- Visible upper shell of a robotic mower, screwed to the body's deck. x runs forward from the drive axle, z up from the lawn.
- Deck: a dome. On the centre line its top is about 178 mm high at x = -360, 201 at -180, 206 at -60, 204 at 50 and 191 at 130. At y = ±150 it lies 16 to 30 mm lower, except over the wheels, where it swells to about 221 mm.
- Eight cups in the deck, floors about 8 mm below its top, at (-285, ±80), (-160, ±116), (10, ±116), (163, ±55). Screws of 3.5 mm come up from below.
- A hatch frame lies on the cover: outline x from -266 to 126, up to 154 mm wide.
- STOP key behind it: 82 mm wide, rear edge near x = -307. It is fixed to the chassis, while the cover sways 1.2 mm forward or sideways.
- Years of sun, rain and leaning hands.
- 60,000 a year.

This is the part that people see, and it lies in the sun all season, so I choose ASA, moulded in its final colour. The wall is 3 mm and follows the deck, with 2 mm of air between.

No screw may show. Eight bosses hang from the underside into the deck's cups and take the screws from below. They are 7 mm thick at the tip and stand upright, so they draw with the mould.

The outer edge turns down and ends about 0.5 mm above the deck. That hides the gap and stiffens the shell. Over the wheels the surface rises into two humps, blended into the dome, to follow the deck.

The big opening is 4 mm smaller all round than the hatch frame, which covers its edge. At the rear it runs into the opening for the STOP key, with 2.5 mm beside the key, twice what the cover can sway sideways. There are no undercuts, so the tool opens straight.

The model, in CadQuery:

```python
"""Top cover."""

import math
import cadquery as cq

MEDIUM = (3.5, 6.6, 2.9, 2.8, 3.9)
CORE_DRAFT = 0.55
COVER_WALL = 3
COVER_PLAN = ((-344, 0), (-335, 55), (-299, 105), (-219, 145), (-119, 166), (0, 173), (91, 170), (137, 149), (165, 109), (186, 55), (192, 0))
RING_PLAN = ((-266, 0), (-257, 35), (-232, 59), (-190, 70), (-80, 75), (40, 77), (90, 64), (118, 34), (126, 0))
SPINE_X, SPINE_HALF, FAN = -75, 120, 1.9  # the body's cross sections fan out from this stretch of the centre line
COVER_CROWN = ((-360, 183), (-280, 193), (-180, 206), (-60, 211), (50, 209), (130, 196), (200, 167))  # height along the centre line
COVER_FALL = ((-360, 16), (-180, 26), (50, 28), (200, 30))  # how much lower it is at y = 150
HUMP_X, HUMP_Y, HUMP_Z = -2, 170, 226  # top of the hump over each wheel
HUMP_RISE, HUMP_R, HUMP_BLEND = 0.19, 116, 11
COVER_LIP = 4.5
COVER_SCREWS = ((-285, 80), (-160, 116), (10, 116), (163, 55))
COVER_BOSS = 13
STOP_CENTRE = -195
STOP_R = 113
STOP_HALF = 41
STOP_GAP = 2.5
STOP_Z = 173


def curve(rows, level=False):
    """The cubic spline through rows of (t, value), as a function; level: it starts and ends level."""
    t, v = zip(*rows)
    h = [b - a for a, b in zip(t, t[1:])]
    s = [(b - a) / d for a, b, d in zip(v, v[1:], h)]
    first, last = ([0, 1, 0, 0], [0, 1, 0, 0]) if level else ([0, 2, 1, 3 * s[0]], [1, 2, 0, 3 * s[-1]])
    m = [first, *([q, 2 * (p + q), p, 3 * (q * a + p * b)] for p, q, a, b in zip(h, h[1:], s, s[1:])), last]
    for a, b in zip(m, m[1:]):
        b[1], b[3] = b[1] - b[0] / a[1] * a[2], b[3] - b[0] / a[1] * a[3]
    rate = [0.0] * (len(t) + 1)
    for k in reversed(range(len(t))):
        rate[k] = (m[k][3] - m[k][2] * rate[k + 1]) / m[k][1]

    def value(x):
        k = sum(knot <= x for knot in t[1:-1])
        f = (x - t[k]) / h[k]
        return (1 - f) ** 2 * ((1 + 2 * f) * v[k] + f * h[k] * rate[k]) + f * f * ((3 - 2 * f) * v[k + 1] + (f - 1) * h[k] * rate[k + 1])
    return value


def higher(a, b, blend):
    """The greater of two surfaces, with a blend where they cross."""
    return (a + b + math.hypot(a - b, blend)) / 2


def steps(a, b, count):
    return [a + (b - a) * k / count for k in range(count + 1)]


def lofted(wires):
    solid = cq.Solid.makeLoft(wires)
    return solid if solid.Volume() > 0 else cq.Solid.makeLoft(wires[::-1])


def peg(x, y, root, tip, d, draft=0.7):
    """A boss or a core pin: d across at its tip, and wider toward its root."""
    way, length = math.copysign(1, tip - root), abs(tip - root)
    foot = d / 2 + length * math.tan(math.radians(draft))
    return cq.Workplane(obj=cq.Solid.makeCone(foot, d / 2, length, cq.Vector(x, y, root), cq.Vector(0, 0, way)))


def pilot(x, y, mouth, floor, screw):
    """The cored hole for a thread-forming screw; it has the pilot's size half way down."""
    return peg(x, y, mouth, floor, screw[3] - abs(floor - mouth) * math.tan(math.radians(CORE_DRAFT)), CORE_DRAFT)


def spline(points):
    return cq.Edge.makeSpline(points, parameters=list(range(len(points))), scale=False)


def plan_points(plan):
    run = [0]
    for a, b in zip(plan, plan[1:]):
        run.append(run[-1] + math.dist(a, b))
    x, y = curve([(s, p[0]) for s, p in zip(run, plan)], level=True), curve([(s, p[1]) for s, p in zip(run, plan)])
    return [(x(s), y(s)) for s in steps(0, run[-1], 400)]


def station(u):
    """Foot and direction of the cross section u: 0 at the tail, 1 at the nose."""
    c, s = math.cos(math.pi * u), FAN * math.sin(math.pi * u)
    return SPINE_X - SPINE_HALF * c, -c / math.hypot(c, s), s / math.hypot(c, s)


def spot(u, r):
    x, dx, dy = station(u)
    return x + r * dx, r * dy


def reach(plan, u):
    """How far out the section u meets that outline."""
    x0, dx, dy = station(u)
    seen = [((x - x0) * dx + y * dy, (x - x0) * dy - y * dx) for x, y in plan_points(plan)]
    return max(r + (q - r) * a / (a - b) for (r, a), (q, b) in zip(seen, seen[1:]) if min(a, b) < 1e-6 and max(a, b) > -1e-6)


crown = curve(COVER_CROWN)
fall = curve(COVER_FALL)


def cover_face(x, y):
    across = (y / 150) ** 2
    inward = HUMP_Y - abs(y)
    dome = crown(x) - fall(x) * across * (2 + across) / 3
    return higher(dome, HUMP_Z - HUMP_RISE * inward * (1 + inward / 125) - (x - HUMP_X) ** 2 / (2 * HUMP_R), HUMP_BLEND)


def cover_slope(x, y):
    return cover_face(x + 0.5, y) - cover_face(x - 0.5, y), cover_face(x, y + 0.5) - cover_face(x, y - 0.5)


def under_cover(x, y, depth=0.0):
    """Height of the surface that lies so deep under the cover's face."""
    return cover_face(x, y) - depth * math.hypot(1, *cover_slope(x, y))


def hanging(body, x, y, depth):
    """The body, cut off along the wall that lies so deep under the cover's face at x, y."""
    dx, dy = cover_slope(x, y)
    wall = cq.Plane(origin=(x, y, under_cover(x, y, depth)), normal=(-dx, -dy, 1))
    return body.cut(cq.Workplane(wall).rect(40, 40).extrude(40))


STATIONS = steps(0, 1, 48)


def cover_section(u):
    hole, rim = reach(RING_PLAN, u) - 4, reach(COVER_PLAN, u)

    def point(r, depth):
        x, y = spot(u, r)
        return cq.Vector(x, y, under_cover(x, y, depth))

    def run(r0, r1, depth):
        return spline([point(r, depth) for r in steps(r0, r1, 10)])

    return cq.Wire.assembleEdges([
        run(hole, rim - 4.5, 0),
        cq.Edge.makeBezier([point(rim - 4.5, 0), point(rim - 0.1, 0), point(rim - 0.03, COVER_WALL)]),
        cq.Edge.makeLine(point(rim - 0.03, COVER_WALL), point(rim, COVER_LIP)),
        cq.Edge.makeLine(point(rim, COVER_LIP), point(rim - 2.4, COVER_LIP)),
        cq.Edge.makeBezier([point(rim - 2.4, COVER_LIP), point(rim - 2.7, COVER_WALL), point(rim - 5.5, COVER_WALL)]),
        run(rim - 5.5, hole, COVER_WALL),
        cq.Edge.makeLine(point(hole, COVER_WALL), point(hole, 0)),
    ])


def stop_opening():
    """The way of the STOP key through cover and deck."""
    plane = cq.Workplane("XY", origin=(0, 0, STOP_Z - 3))
    key = plane.center(-290, 0).rect(80, 2 * (STOP_HALF + STOP_GAP)).extrude(45)
    return key.intersect(plane.center(STOP_CENTRE, 0).circle(STOP_R + STOP_GAP).extrude(45))


def cover_seat(x, y):
    """Height at which a boss of the cover stands in its cup in the deck."""
    return round(under_cover(x, y) - COVER_BOSS)


def make_top_cover():
    cover = cq.Workplane(obj=lofted([cover_section(u) for u in STATIONS])).cut(stop_opening())
    for x, y in COVER_SCREWS:
        seat = cover_seat(x, y)
        cover = cover.union(hanging(peg(x, y, seat + 20, seat, 7), x, y, COVER_WALL / 2))
        cover = cover.cut(pilot(x, y, seat - 1, seat + 10.5, MEDIUM))
    return cover.union(cover.mirror("XZ"))


result = make_top_cover()
```
